A spraying drone's arms swing down 90° for transport. This part ends the fixed tube and carries the pivot. Datum: x outward from the parting face, z up from the tube's axis.

- Tube: 32 mm, ends at x = −4, replaceable. A 4.05 mm hole on top at x = −38 sets its angle.
- Pivot: 6 mm pin across the arm at x = 0, z = −27.5, shoulder 30 mm long. The moving lug is 16 mm wide over its bushes.
- The moving half closes on x = 0 with a 42 mm face; a 30 × 1.6 mm O-ring seals the joint.
- Fully folded, its heel lands at z = −19.6, from x = −6.5 to −14.6.
- A 10 mm wide hook rests at z = 30.5 and grips at x = −7.7, down to z = 27.
- A 9 mm bundle of leads passes through and bends over the mouth.
- Full thrust: 125 N up, at x = 271.
- 8,000 a year, in rain and spray.

Thrust turns the moving half about the low pin with 34 N m, which presses the faces together at or above the upper rim with at most 34 / 0.0485 = 0.7 kN. So the face has a 42 mm rim, and flight never pulls on the tooth for the hook. The tooth is 7.5 mm long, which leaves the hook 0.2 mm of play.

Sleeve, fork, ears and tooth in one piece, 8,000 times a year, mean die casting in A380, drafted along the tube. Machining follows only where things fit or clamp: a 32.15 mm bore and its slit, the fork's 16.2 mm gap and its outer faces, 30 mm apart for the pin's shoulder, the 6 mm pin hole, the dowel and screw holes and the heel's land.

A 1.2 mm slit and two M3 screws grip the tube; at 1.2 N m each pulls about 2 kN. A pressed dowel sets the angle.

The O-ring's groove has a 31.2 mm inner wall. The ring is stretched on it and stays there when the arm hangs open. The mouth is rounded to 1.5 mm for the leads.

CAD program (CadQuery, mm):

```python
"""Inner hinge."""

import math
import cadquery as cq

CLEAR = {3: 3.4, 4: 4.5, 5: 5.5}
CAST_DRAFT = 2
DOWEL_SEAT = 3.98
ARM_D = 32
SLEEVE_L, SLEEVE_D, SLEEVE_DRAFT, SLEEVE_FLOOR, SLEEVE_WAY = 50, 39, 1, 4, 26
EAR_Y, EAR_Z, EAR_SCREW = 26, (-6.5, 4), (42, 21.5)
SLIT_W, SLIT_START, EAR_CLEAR = 1.2, 8, 3.5
SLEEVE_BORE, SLEEVE_DOWEL_X = ARM_D + 0.15, 38  # takes drawn tube at its upper limit
SLEEVE_RIM, WAY_R = (42, 3), 1.5
SEAL_GROOVE = (31.2, 35.4, 1.2)
PIVOT_Z, PIVOT_D, LUG_R, FORK_HALF, LUG_CUT_Z = -27.5, 6, 7.5, (8.1, 15), -19.6
HEEL = (PIVOT_Z - LUG_CUT_Z, 15)  # its flat face and its reach, from the pivot
TOOTH_L, TOOTH_W, TOOTH_Z = 7.5, 12, 30.5
CHEEK_Y, PAD_Z, PAD_L = (5.3, 10), 21.5, 44
SIDES = (1, -1)


def tan(degrees):
    return math.tan(math.radians(degrees))


def rod(d, start, end, draft=0):
    """A round bar, d across at its start, that narrows by the draft."""
    start, way = cq.Vector(*start), cq.Vector(*end) - cq.Vector(*start)
    length = way.Length
    if draft:
        return cq.Solid.makeCone(d / 2, d / 2 - length * tan(draft), length, start, way)
    return cq.Solid.makeCylinder(d / 2, length, start, way)


def pad(u0, u1, v0, v1, w0, w1, draft=0, plane="XY"):
    """A block from w0 to w1 along the plane's normal, that narrows by the draft."""
    e = abs(w1 - w0) * tan(draft)
    return (
        cq.Workplane(plane)
        .workplane(offset=w0)
        .center((u0 + u1) / 2, (v0 + v1) / 2)
        .rect(u1 - u0, v1 - v0)
        .workplane(offset=w1 - w0)
        .rect(u1 - u0 - 2 * e, v1 - v0 - 2 * e)
        .loft(ruled=True)
    )


def ear_screw(y):
    """Where a sleeve's clamp screw bears: square to the drafted rib."""
    x = EAR_SCREW[0]
    return cq.Plane(
        origin=(-x, y * EAR_SCREW[1], EAR_Z[1] - x * tan(SLEEVE_DRAFT)),
        xDir=(1, 0, tan(SLEEVE_DRAFT)),
        normal=(-tan(SLEEVE_DRAFT), 0, 1),
    )


def hinge_lug(y0, y1):
    """A pivot lug with its gusset, drafted both ways from the parting."""
    gusset = (
        cq.Workplane("XZ")
        .polyline([(0, -10), (-32, -10), (-5, PIVOT_Z - LUG_R + 1.9), (0, PIVOT_Z)])
        .close()
        .extrude(20, both=True)
    )
    eye = cq.Workplane("XZ").center(0, PIVOT_Z).circle(LUG_R).extrude(20, both=True)
    draft = pad(y0, y1, -45, 0, 0, 35, 1.5, "YZ").union(pad(y0, y1, -45, 0, 0, -35, 1.5, "YZ"))
    return gusset.union(eye).intersect(draft)


def hinge_pockets():
    """What is cored from the parting: the ribs, the rounded mouth that the leads slide over, and the inner sleeve's groove for the seal."""
    ribs = [
        pad(*sorted((y * 18.4, y * (EAR_Y - 2.3))), EAR_Z[0] + 2.4, EAR_Z[1] - 2.4, 0, -(EAR_SCREW[0] - 9), 1.7, "YZ")
        for y in SIDES
    ]
    waist = SLEEVE_WAY / 2 - (SLEEVE_FLOOR + 1 - WAY_R) * tan(4)
    sag = WAY_R * (1 - math.sqrt(0.5))
    mouth = (
        cq.Workplane("XY")
        .moveTo(-WAY_R, waist)
        .lineTo(-WAY_R, 0)
        .lineTo(0, 0)
        .lineTo(0, waist + WAY_R)
        .threePointArc((-sag, waist + sag), (-WAY_R, waist))
        .close()
        .revolve(360, (0, 0, 0), (1, 0, 0))
    )
    inside, outside, depth = SEAL_GROOVE
    groove = (
        cq.Workplane("XY")
        .polyline([(0, inside / 2 - 0.05), (0, outside / 2 + 0.05), (-depth, outside / 2), (-depth, inside / 2)])
        .close()
        .revolve(360, (0, 0, 0), (1, 0, 0))
    )
    return [*ribs, mouth, groove]


def hinge_half():
    """A slit sleeve for the inner tube, with its lugs; die-cast along x."""
    end, stock = -SLEEVE_L, 0.6
    half = (
        cq.Workplane(obj=rod(SLEEVE_D, (0, 0, 0), (end, 0, 0), SLEEVE_DRAFT))
        .union(cq.Workplane(obj=rod(SLEEVE_RIM[0], (0, 0, 0), (-SLEEVE_RIM[1], 0, 0), CAST_DRAFT)))
        .union(pad(-EAR_Y, EAR_Y, *EAR_Z, 0, -(SLEEVE_L - 3), SLEEVE_DRAFT, "YZ"))
        .union(pad(-CHEEK_Y[0] - 1, CHEEK_Y[0] + 1, 15, PAD_Z, 0, -PAD_L, SLEEVE_DRAFT, "YZ"))
    )
    for y in SIDES:
        half = half.union(hinge_lug(*sorted((y * (FORK_HALF[0] - stock), y * (FORK_HALF[1] + stock)))))
    half = half.union(
        pad(-FORK_HALF[0] - 1, FORK_HALF[0] + 1, LUG_CUT_Z - stock, -15, 0, -HEEL[1] - 2, SLEEVE_DRAFT, "YZ")
    )  # the heel's land
    half = half.union(pad(-TOOTH_W / 2, TOOTH_W / 2, 15, TOOTH_Z, 0, -TOOTH_L, CAST_DRAFT, "YZ"))

    half = half.cut(cq.Workplane(obj=rod(ARM_D - 0.6, (end, 0, 0), (-(SLEEVE_FLOOR + 0.4), 0, 0), 1.4)))
    half = half.cut(cq.Workplane(obj=rod(SLEEVE_WAY, (-(SLEEVE_FLOOR + 1), 0, 0), (-WAY_R, 0, 0), 4)))
    for pocket in hinge_pockets():
        half = half.cut(pocket)

    half = half.cut(cq.Workplane(obj=rod(SLEEVE_BORE, (end, 0, 0), (-SLEEVE_FLOOR, 0, 0))))
    half = half.cut(pad(end * 1.1, -SLIT_START, -30, 30, -SLIT_W / 2, SLIT_W / 2))
    for y0, y1 in ((-FORK_HALF[0], FORK_HALF[0]), (FORK_HALF[1], 25), (-25, -FORK_HALF[1])):
        half = half.cut(pad(-40, 40, y0, y1, -45, LUG_CUT_Z))
    half = half.cut(cq.Workplane(obj=rod(PIVOT_D, (0, -20, PIVOT_Z), (0, 20, PIVOT_Z))))
    half = half.cut(cq.Workplane(obj=rod(DOWEL_SEAT, (-SLEEVE_DOWEL_X, 0, 0), (-SLEEVE_DOWEL_X, 0, PAD_Z))))
    for y in SIDES:
        half = half.cut(cq.Workplane(ear_screw(y)).circle(CLEAR[3] / 2).extrude(EAR_CLEAR, both=True))
        half = half.cut(cq.Workplane(ear_screw(y)).circle(3 / 2).extrude(-12))
    return half


result = hinge_half()
```
